In a prosthetic finger, this part makes the middle joint bend as the knuckle closes. It joins two 2.97 mm pins, 34.05 mm apart, each in a slot 4.4 mm wide. Round the rear pin there is 3.3 mm of room to the slot's floor.

Take the rear pin as the origin, x toward the front pin and y toward the back of the finger. With the finger open, the knuckle axis stands at (6.6, 6.5), and the parts round it need 6 mm of radius; a hook on the finger also reaches down to y = 1.3 from x = 12 to 18. With it fully closed, the 4 mm middle pin has moved to 6.3 mm behind the front pin and 4 mm to the palm side.

The part is pushed with up to 250 N. A rubber grip is bonded to it afterwards. The joints are open to sweat and dust. Yearly need: 1,200.

A straight bar between the pins would run into the parts round the knuckle, so the link bends to the palm side there. Its upper edge passes 0.25 mm above the pin line, about 6.2 mm from the knuckle axis. Near the front pin the lower edge is hollowed to 1.6 mm below the line, which lets the middle pin pass under it when the finger closes.

I mill it from 7075-T6, with both sides worked from a block and the holding foot faced off at the end. It is 4.2 mm thick and so has 0.1 mm of play a side in its slots.

The dip puts the section about 1.6 mm off the line of force. There, 250 N gives 400 Nmm on a section 4.2 × 3.65 mm: 43 MPa of bending and 16 MPa of compression, light for this alloy.

The eyes have a radius of 2.8 mm round 3 mm holes, inside the 3.3 mm of room. Tumbling and anodising finish it.

The part in build123d (millimetres):

```python
"""Link. The rear pin is the origin, as in the brief, but the brief's x runs along z here and its y along x."""

import math
from build123d import *

OPEN_ANGLE = 25  # an open finger leans this far toward the palm
INNER_LENGTH = 34
SLEEVE_D = 3
LINK_BASE = (-6.9, -6.1)  # rear pin from the knuckle axis: along the hand, toward the back
LINK_TOP = (-6.1, 4.3)  # front pin from the middle pin: along the fingertip, toward the back
LINK_T, LINK_EYE_R = 4.2, 2.8


def sin(a):
    return math.sin(math.radians(a))


def cos(a):
    return math.cos(math.radians(a))


def turned(p, angle):
    """A side-view point after the finger has closed by this angle."""
    return (p[0] * cos(angle) + p[1] * sin(angle), p[1] * cos(angle) - p[0] * sin(angle))


LINK_LENGTH = math.dist(LINK_BASE, turned((INNER_LENGTH + LINK_TOP[0], LINK_TOP[1]), OPEN_ANGLE))


def belt(*wheels):
    """The face inside a belt that runs anticlockwise round wheels (x, y, radius); it passes inside those of negative radius."""
    runs = []
    for (x0, y0, r0), (x1, y1, r1) in zip(wheels, wheels[1:] + wheels[:1]):
        way = math.atan2(y1 - y0, x1 - x0) - math.asin((r1 - r0) / math.hypot(x1 - x0, y1 - y0))
        out = Vector(math.sin(way), -math.cos(way))
        runs.append((Vector(x0, y0) + out * r0, Vector(x1, y1) + out * r1))
    edges = []
    for (start, end), (onward, _), wheel in zip(runs, runs[1:] + runs[:1], wheels[1:] + wheels[:1]):
        edges.append(Edge.make_line(start, end))
        if wheel[2]:
            edges.append(Edge.make_tangent_arc(end, end - start, onward))
    return Face(Wire(edges))


def link_outline(grown=0.0):
    """The link's side view: it dips under the parts round the knuckle, and passes over the middle pin when the finger is closed."""
    return belt((0, 0, LINK_EYE_R + grown), (8, 4.6, 8 + grown), (LINK_LENGTH - 5.2, -5.5, grown - 3.9), (LINK_LENGTH, 0, LINK_EYE_R + grown),
                (LINK_LENGTH - 3.6, 3.7, grown - 2), (6.5, 6.65, grown - 6.4))


with BuildPart() as link:
    with BuildSketch(Plane.ZX):
        add(link_outline())
        with Locations((0, 0), (LINK_LENGTH, 0)):
            Circle(SLEEVE_D / 2, mode=Mode.SUBTRACT)
    extrude(amount=LINK_T / 2, both=True)

result = link.part
```
